This shaft joins an air piston to the linkage of a vacuum gate valve. Distances run from the linkage pin's centre, valve shut; the shaft then moves 17 mm toward the piston.

- Linkage: a 4 mm thick, 8 mm wide link on a 3.96 mm pin, swinging about 5° each way.
- Bellows cap: 10 mm bore, from 25.6 to 30.6 mm, fixed to the shaft vacuum-tight but removable.
- Housing: air seal from 51.1 to 53.6 mm, then a 10 mm bronze bush to 63.6 mm.
- Piston: 10 mm socket from 63.6 to 69.6 mm with an air seal inside, then 9.5 mm of M8 × 1 thread and a 4 mm jam nut. The socket's floor must seat firmly, as it sets where the linkage locks.
- Both air seals are O-rings, 9.4 mm inside when fitted.
- Nothing beyond 85 mm.
- Push 690 N, pull 650 N; 50,000 cycles; 10⁻⁹ mbar at the linkage end.
- 300 a year.

Two O-rings and a bush share this shaft, so most of it is one plain journal. It is turned from 304 stainless and ground to 9.96 mm.

The linkage end is slotted 4.2 mm wide and 9.5 mm deep, which clears the link's round end by 1 mm. The cheeks beside the pin hole are the weakest section, with about 15.4 mm² left: 650/15.4 = 42 MPa.

Two circlips hold the bellows cap, and an O-ring in a groove between them seals it. The outer circlip's groove ends 31.7 mm from the pin. At full stroke the housing's seal reaches back only to 34 mm, so it never crosses a groove.

At the piston end the journal tapers over 1.2 mm to a 9.2 mm nose, which enters the 9.4 mm rings without cutting them. The nose's shoulder seats on the socket's floor, and an undercut lets the thread run home. The M8 × 1 thread is 14.5 mm long, 1 mm more than piston and nut need. A screwdriver slot in its end holds the shaft while they are tightened.

CAD program (build123d, mm):

```python
"""Shaft. Heights run toward the piston from the linkage end, which lies 4.5 mm before the pin's centre."""

from math import radians, sin, sqrt
from build123d import *

UP, DOWN = (Align.CENTER, Align.CENTER, Align.MIN), (Align.CENTER, Align.CENTER, Align.MAX)
EDGE = 0.5
RUN = 0.04
FLOAT = 0.1
FLANGE_X = 114
PLATE_T = 6.5
FOOT_X = FLANGE_X + 2 * PLATE_T
CORNER_Z = 45
INNER_Z = 3.4
DRIVE_Z = (CORNER_Z + INNER_Z) / 2
FLOOR_H = 59
LEAD_IN = 1.2
STROKE = 17
PISTON_X = FOOT_X + FLOOR_H
PISTON_SOCKET = 6
LINK_T = 4
PIN_D = 4
STEM_L = 16
SHUT_ANGLE = 16.5
SWING = 73
HORN_R = STROKE / 2 / sin(radians(SWING / 2))
LEVER_TURN = 180 + SHUT_ANGLE
HORN = Vector(HORN_R, 0).rotate(Axis.Z, 90 - SWING / 2 - SHUT_ANGLE)
PIVOT = Vector(115, 37)
HORN_PIN = PIVOT + HORN.rotate(Axis.Z, LEVER_TURN)
STEM_PIN = Vector(HORN_PIN.X + sqrt(STEM_L**2 - (HORN_PIN.Y - DRIVE_Z) ** 2), DRIVE_Z)
BELLOWS_L = 19
BASE_T = 3.5
WELD_LIP = 1
CAP_T = 2.5
CAP_HUB = 2.5
SHAFT_D, SHAFT_THREAD, SHAFT_PITCH, THREAD_L, SHOULDER_D, DRIVER_SLOT = 10, 8, 1, 14.5, 9.2, 1.5
LEAD_IN_R = 2  # the rod O-rings ride up 17.6 degrees and over this round (ISO 3601-2)
SHAFT_GROOVE_D = 7.7
SHAFT_GROOVE_W = 2.1
CIRCLIP_D = 9.6
CIRCLIP_W = 1.1
FORK_EYE, FORK_DEPTH, FORK_W = 4.5, 9.5, LINK_T + 2 * FLOAT
BELLOWS_X = FOOT_X + BASE_T + WELD_LIP
CAP_X = BELLOWS_X + BELLOWS_L
SHAFT_X = STEM_PIN.X - FORK_EYE
SHOULDER_H = PISTON_X + PISTON_SOCKET - SHAFT_X
SHAFT_L = SHOULDER_H + THREAD_L
CIRCLIPS_X = (CAP_X - CAP_HUB - CIRCLIP_W, CAP_X + CAP_T)


def section(points):
    """Half the section of a round piece, from (radius, height) corners."""
    with BuildSketch(Plane.XZ) as half:
        with BuildLine():
            Polyline(points, close=True)
        make_face()
    return half.sketch


def band(inner, outer, start, width):
    """The section of a groove or ring between two diameters."""
    return section([(inner / 2, start), (outer / 2, start), (outer / 2, start + width), (inner / 2, start + width)])


def circles(part, d, *heights):
    """The round edges of that diameter at those heights."""
    return [e for e in part.edges().filter_by(GeomType.CIRCLE) if abs(2 * e.radius - d) < 1e-4 and any(abs(e.arc_center.Z - h) < 1e-4 for h in heights)]


def shaft_outline():
    """Half the section of the ground length, with its lead-in."""
    r = (SHAFT_D - RUN) / 2
    with BuildSketch(Plane.XZ) as half:
        Polygon((0, 0), (r, 0), (r, SHOULDER_H - LEAD_IN), (SHOULDER_D / 2, SHOULDER_H), (0, SHOULDER_H), align=None)
        fillet(half.vertices().group_by(Axis.Y)[1], LEAD_IN_R)
    return half.sketch


with BuildPart() as shaft:
    revolve(shaft_outline(), Axis.Z)
    Cylinder(SHAFT_THREAD / 2, SHAFT_L, align=UP)
    chamfer(circles(shaft, SHAFT_D - RUN, 0) + circles(shaft, SHAFT_THREAD, SHAFT_L), EDGE)
    revolve(band(SHAFT_THREAD - 1.5 * SHAFT_PITCH, SHAFT_D, SHOULDER_H, 2 * SHAFT_PITCH), Axis.Z, mode=Mode.SUBTRACT)
    for x in CIRCLIPS_X:  # DIN 471
        revolve(band(CIRCLIP_D, SHAFT_D, x - SHAFT_X, CIRCLIP_W), Axis.Z, mode=Mode.SUBTRACT)
    revolve(band(SHAFT_GROOVE_D, SHAFT_D, CAP_X - SHAFT_X - SHAFT_GROOVE_W / 2, SHAFT_GROOVE_W), Axis.Z, mode=Mode.SUBTRACT)
    Box(SHAFT_D, FORK_W, FORK_DEPTH, align=UP, mode=Mode.SUBTRACT)
    with Locations(Pos(0, 0, FORK_EYE) * Rot(90, 0, 0)):
        Hole(PIN_D / 2)
    with Locations((0, 0, SHAFT_L)):  # a screwdriver holds the shaft while piston and nut go on
        Box(SHAFT_D, DRIVER_SLOT, DRIVER_SLOT, align=DOWN, mode=Mode.SUBTRACT)

result = shaft.part
```
